Two 6 kg battery blocks stand side by side on a steel floor plate in a mobile robot, and straps hold them down. This part keeps them from sliding. It presses against a block's upright face at the floor and is held by one M5 screw in a tapped hole 14 mm out from that face. The cases vary by up to 1 mm either way. At the blocks' ends two of these parts stand with their middles 24 mm apart. In the worst knock, at 1 g, a single one stops both blocks: 118 N spread over its face. Yearly need: 900.

This is an angle from 2 mm steel, laser-cut and bent once, 22 wide so that two fit at 24 mm spacing. Both legs are 23 long.

The battery's push acts about 12.5 mm above the foot's middle, so the foot sees 118 × 12.5 = 1,480 N mm. It is weakest at the screw's slot, where 16.5 mm of width remain: 1,480 / 11 = 134 MPa, against 235.

The slot is 8.5 by 5.5 and lets the clip move 1.75 mm each way, which covers the spread of the cases. The fitter pushes the clip against the battery and tightens the screw. The inside bend radius equals the thickness. The pieces are tumbled, since they touch a plastic case, and zinc plated.

CAD program (OpenSCAD, mm):

```openscad
// Battery clip.

$fn = 96;

clip_w = 22;
clip_leg = 23;
clip_t = 2;
clip_screw = 14;
clip_slot = 8.5;  // the slot sets the clip to the battery

clear_m5 = 5.5;
eps = 0.01;

// The section of a strip bent into two equal legs, from its inside radius.
module folded(leg, thickness, radius) {
    bend = radius + thickness;
    intersection() {
        square(leg);
        difference() {
            offset(r = bend) translate([bend, bend]) square(leg);
            offset(r = radius) translate([bend, bend]) square(leg);
        }
    }
}

module slot(length, width) {
    hull()
        for (side = [-1, 1])
            translate([side * (length - width) / 2, 0])
                circle(d = width);
}

difference() {
    rotate([90, 0, 0])
        linear_extrude(clip_w, center = true)
            folded(clip_leg, clip_t, clip_t);

    translate([clip_screw, 0, -eps])
        linear_extrude(clip_t + 2 * eps)
            slot(clip_slot, clear_m5);
}
```
